We need the beam that makes the rover's two side frames pitch in opposite directions, so that the body stays at their mean. It lies across the body and swings 7.5° each way about an upright pivot in its middle.

From that pivot's axis and the top of its 76 mm flange: the flange has four M6 threads, 34 mm apart along the beam and 44 across. Tie rods act on fittings at either end, on bolts 485 mm from the middle. The fittings are separate pieces, fixed from above by four M6 screws on the same pattern, centred 408 mm out.

Each tie pushes or pulls with up to 450 N, level and square to the beam, both the same way. Behind the beam stand two mast feet, 95 to 145 mm from the middle. Their front faces are 73 mm behind the pivot at 30 mm above the flange. One a year, used outdoors; cost counts more than the last 100 g.

Both ties pull the same way, so the middle sees 450 × 0.485 = 218 N m, in the level plane. The section should therefore be wide and flat. A stock rectangular tube of 90 × 30 × 3 mm does this for the price of a saw cut, where a carbon beam would need a mould. With the screw holes taken off, the stress is about 16 MPa.

The width has a limit behind. At full swing the rear edge, 145 mm out, comes back to 65 mm from the pivot's line, which leaves 8 mm to the mast foot.

The tube is 880 mm long. The end fittings plug into it and carry the tie bolts beyond its ends.

In the middle four 6.6 mm holes go through both walls, so long screws can clamp the bar to its pivot; a block inside has to keep the tube from crushing. At the ends the holes pierce only the top wall, since those screws end in the fittings. Black anodising protects it outdoors.

The model, in build123d:

```python
"""Differencing bar. X runs along it and Z up; the origin is the tube's middle, on the pivot's axis and 15 mm above the top of its flange."""

from build123d import *

CLEAR = {3: 3.4, 4: 4.5, 5: 5.5, 6: 6.6, 8: 9, 10: 11, 12: 13}
BAR_HALF = 440
BAR_W, BAR_H, BAR_WALL = 90, 30, 3
BAR_PLUG, BAR_SCREWS = 64, (34, 44)  # how far a fitting reaches in; pitch of its four screws along and across
PLUG_X = BAR_HALF - BAR_PLUG / 2


def grid_of(pitch, z=0, turned=Location()):
    return [Pos(u * pitch[0] / 2, v * pitch[1] / 2, z) * turned for u in (-1, 1) for v in (-1, 1)]


with BuildPart() as bar:
    with BuildSketch(Plane.YZ):
        Rectangle(BAR_W, BAR_H)
        Rectangle(BAR_W - 2 * BAR_WALL, BAR_H - 2 * BAR_WALL, mode=Mode.SUBTRACT)
    extrude(amount=BAR_HALF, both=True)
    with Locations(*grid_of(BAR_SCREWS)):
        Hole(CLEAR[6] / 2)
    with Locations(*[Pos(side * PLUG_X, 0) * bolt for side in (-1, 1) for bolt in grid_of(BAR_SCREWS, BAR_H / 2)]):
        Hole(CLEAR[6] / 2, BAR_WALL + 1)

result = bar.part
```
